Design the link between a spotlight's stem and its tubular housing, 100,000 a year, that tilts the housing from level to straight down and lets a 3.8 mm sleeve of wires through. From the tilt axis: the stem's slot is 7 wide with its roof 4.2 above the axis, and a disc spring and M3 screw, threaded into this part, draw it against one cheek. The housing is a 66 mm tube, 1 thick, whose top is 9.5 below the axis, with an 8.5 hole; inside lie a washer 2.2 thick with a hole 7.1 across flats, a lock washer of 0.8 and an M8×1 nut of 3. A hand pushing the lamp against the tilt stops makes 2.5 N·m.

Wires, hinge and thread share a piece barely 10 mm across, so I die-cast it in A380 aluminium and machine only the threads. The tongue stays as cast. At 6.7 in the 7 mm slot it has 0.3 of play, which the spring takes up on one side.

Its top and back stand 4.2 from the axis and meet the slot's roof at the two ends of the 90°. The wires pass round a hub of 2.6 radius in a channel 4.3 wide, then down a bore of 4.6 with a flared mouth.

The channel leaves the neck as a U section of about 75 mm⁴. At 2.5 N·m it sees about 125 MPa against a yield of 160, so the neck is the part to watch. The foot is Ø10.5 and hollowed to lie on the tube. An 8.3 root centres it in the hole, and the nipple is 7.6 long, with flats 7 apart to stop it turning in the washer.

The part in CadQuery (millimetres):

```python
"""Knuckle."""

import math

import cadquery as cq

DRAFT = 0.6
SLOT_W = 7
SLOT_ROOF = 4.2
LEAD_IN = 0.6
PIVOT_D = 3
FOOT_D, FOOT_TOP, FOOT_CROWN, CAN_GAP = 10.5, 6.8, 0.3, 9.5
TONGUE_T, EYE_R, NECK_FRONT, NECK_BACK = 6.7, 4.1, 3, 3.3
CHANNEL_W, CHANNEL_END, HUB_R = 4.3, 8, 2.6  # way for the wires
NIPPLE_D, NIPPLE_L, NIPPLE_BORE, NIPPLE_FLATS, ROOT_D, ROOT_L = 8, 7.6, 4.6, 7, 8.3, 1  # M8x1 lamp thread
CAN_D = 66
AXIS_DROP = CAN_GAP + CAN_D / 2


def turned(profile):
    """A solid of revolution about z from (radius, z) corners."""
    return cq.Workplane("XZ").polyline(profile).close().revolve(360, (0, 0, 0), (0, 1, 0))


def knuckle_channel(side, reach=FOOT_D):
    # The way for the wires round the hub, between the tongue's flanks: in front (side 1) or behind (-1)
    start, bottom = (-CHANNEL_W / 2, -CHANNEL_END) if side > 0 else (0, 0)
    height = SLOT_ROOF + 1 - bottom
    slope = 2 * math.tan(math.radians(1))
    channel = (
        cq.Workplane("YZ", origin=(start, 0, bottom + height / 2))
        .rect(CHANNEL_W + slope * start, height + slope * start)
        .workplane(offset=side * reach - start)
        .rect(CHANNEL_W + slope * reach, height + slope * reach)
        .loft(ruled=True)
    )
    channel = channel.cut(cq.Workplane("XZ").circle(HUB_R).extrude(SLOT_W, both=True))
    if side > 0:
        channel = channel.cut(
            cq.Workplane("XZ")
            .center(-FOOT_D / 2, FOOT_D - HUB_R)
            .rect(FOOT_D, 2 * FOOT_D)
            .extrude(SLOT_W, both=True)
        )
    return channel


def knuckle_bore():
    # The way for the wires through nipple and foot, with a bell mouth
    end, r = -CAN_GAP - NIPPLE_L, NIPPLE_BORE / 2
    return turned([(0, end), (r + 0.5, end), (r + 0.15, end + 0.3), (r, end + 0.8), (r - 0.2, 0.1 - CHANNEL_END), (0, 0.1 - CHANNEL_END)])


def nipple_flats():
    # What is taken off the nipple to key it to the saddle washer
    growth = 2 * NIPPLE_L * math.tan(math.radians(DRAFT))
    return (
        cq.Workplane("XY", origin=(0, NIPPLE_FLATS / 2 + 1, -CAN_GAP - ROOT_L))
        .rect(FOOT_D, 2)
        .workplane(offset=-NIPPLE_L)
        .rect(FOOT_D + growth, 2 + growth)
        .loft(ruled=True)
        .mirror("XZ", union=True)
    )


# Foot, with a saddle that lies on the can
r, top = FOOT_D / 2, -FOOT_TOP
knuckle = turned([(0, top), (NIPPLE_BORE / 2, top), (r, top - FOOT_CROWN), (r, -CAN_GAP - 1), (0, -CAN_GAP - 1)])
knuckle = knuckle.cut(
    cq.Workplane("YZ", origin=(0, 0, -AXIS_DROP)).circle(CAN_D / 2).extrude(FOOT_D, both=True)
)

# Threaded nipple, on a root that centres it in the can's hole
root = cq.Workplane("XY", origin=(0, 0, -CAN_GAP - ROOT_L)).circle(ROOT_D / 2).extrude(ROOT_L + 1)
nipple = (
    cq.Workplane("XY", origin=(0, 0, -CAN_GAP - NIPPLE_L))
    .circle(NIPPLE_D / 2)
    .extrude(NIPPLE_L)
    .faces("<Z")
    .edges()
    .chamfer(LEAD_IN)
)
knuckle = knuckle.union(root).union(nipple).cut(nipple_flats())

# Tongue: its top stops the can level, its back stops it pointing down; the hub is tapped for the pivot screw
stop = SLOT_ROOF
tongue = (
    cq.Workplane("XZ")
    .polyline([
        (-NECK_BACK, top - 1), (NECK_FRONT, top - 1), (stop, -1), (stop, stop), (1, stop), (0, EYE_R - 0.1),
        (0.1 - EYE_R, 0), (-stop, -1), (-stop, -stop), (-NECK_BACK, top + 1),
    ])
    .close()
    .extrude(TONGUE_T / 2, both=True)
    .union(cq.Workplane("XZ").circle(EYE_R).extrude(TONGUE_T / 2, both=True))
    .cut(cq.Workplane("XZ").circle(PIVOT_D / 2).extrude(TONGUE_T, both=True))
)
knuckle = knuckle.union(tongue).intersect(cq.Workplane("XY").circle(r).extrude(AXIS_DROP, both=True))
knuckle = knuckle.cut(knuckle_channel(1)).cut(knuckle_channel(-1)).cut(knuckle_bore())

result = knuckle
```
